- The pick-up of a near-field probe: a single turn that senses the magnetic field over a live circuit board, and its line up to the connector.
- Datum: top of the probe's sleeve, on the turning axis.
- Sleeve: 35 mm long, with a 1.3 mm bore in its last 8 mm. The line goes in from below.
- A 50 ohm SMA jack sits on the sleeve's top, and the analyser is 50 ohm too.
- The lowest metal must lie 53.2 mm under the datum; a 0.2 mm insulating coat comes over it.
- The turn must be centred on the axis, because the probe is rotated to compare field directions.
- It should separate sources 10 mm apart.
- Electric fields should disturb the reading as little as possible.
- 30 a year.

I bend the turn on the end of the line itself, from 1.2 mm semi-rigid coax. Its copper jacket, 0.1 mm thick, then screens the turn, and there is no joint between line and loop. It also fits the 1.3 mm bore.

The loop has to be clearly smaller than 10 mm. A rounded triangle hanging by its apex comes out 6.7 mm wide over the jacket, and it hangs evenly about the stem, so it stays on the axis when the probe turns. Its flat side lies lowest, parallel to the board.

The third side stops short of the neck. That gap in the jacket is needed: a closed jacket would be a shorted turn and keep the magnetic field out too. The core alone goes on across the gap and is soldered to the outside of the jacket's neck. That joint closes the turn; without it the probe would hardly sense a magnetic field.

Three bends do it, one of 45 degrees and two of 135, all at 1.8 mm radius. That is only one and a half diameters, so it is bent with the PTFE and core still inside, which keep the thin jacket from collapsing. The jacket takes about 63 mm of coax.

The model, in build123d:

```python
"""Probe loop. The coax's copper jacket. It is bent with the PTFE and the core in it, and stripped at both ends."""

import math
from build123d import *

CUT = Mode.SUBTRACT


def polar(radius, degrees):
    return radius * math.cos(math.radians(degrees)), radius * math.sin(math.radians(degrees))


BASE_T = 10
FOOT_H = 10
DECK = FOOT_H + BASE_T
STAGE_FOOT = (90, 140, 8)
STAGE_BODY = (70, 116, 38)
SPIGOT_FLANGE_T = 11
TABLE = (182, 196, 5)
TABLE_Z = DECK + STAGE_FOOT[2] + STAGE_BODY[2] + SPIGOT_FLANGE_T
FIXTURE = (160, 70, 13)
NEST_DEPTH = 1
SAMPLE = (68, 52, 1.6)
FIXTURE_Z = TABLE_Z + TABLE[2]
SAMPLE_Z = FIXTURE_Z + FIXTURE[2] - NEST_DEPTH
LEG_Z = 137
HOLDER_H = 10
YOKE_H = 5
YOKE_Z = LEG_Z + HOLDER_H
COAX_D = 1.2
JACKET_T = 0.1
LOOP_R, LOOP_FLAT, NECK_TURN, COAT_T = 1.8, 1.9, 45, 0.2  # the loop's shape and its insulating coat
PROBE_GAP, SLEEVE_TOP = 3, YOKE_Z + YOKE_H
TIP_Z = SAMPLE_Z + SAMPLE[2] + PROBE_GAP
LOOP_TURN = 90 + NECK_TURN
NECK_REACH, LOOP_REACH = (LOOP_R * math.tan(math.radians(turn / 2)) for turn in (NECK_TURN, LOOP_TURN))
LOOP_HALF, LOOP_BASE = LOOP_FLAT / 2 + LOOP_REACH, TIP_Z + COAT_T + COAX_D / 2 - SLEEVE_TOP
LOOP_SIDE = LOOP_HALF / math.sin(math.radians(NECK_TURN))
LOOP_APEX = LOOP_BASE + LOOP_SIDE * math.cos(math.radians(NECK_TURN))
JACKET_END = LOOP_REACH + LOOP_FLAT
LOOP_CORNERS = [(0, LOOP_APEX), (LOOP_HALF, LOOP_BASE), (-LOOP_HALF, LOOP_BASE)]
outside = COAX_D
bore = COAX_D - 2 * JACKET_T
start = 0
end = JACKET_END

x, z = polar(end, 90 - NECK_TURN)
with BuildPart() as layer:
    with BuildLine(Plane.XZ) as path:
        FilletPolyline((0, start), *LOOP_CORNERS, (x - LOOP_HALF, LOOP_BASE + z), radius=LOOP_R)
    with BuildSketch(Plane.XY.offset(start)):
        Circle(outside / 2)
        if bore:
            Circle(bore / 2, mode=CUT)
    sweep(path=path.wire())

result = layer.part
```
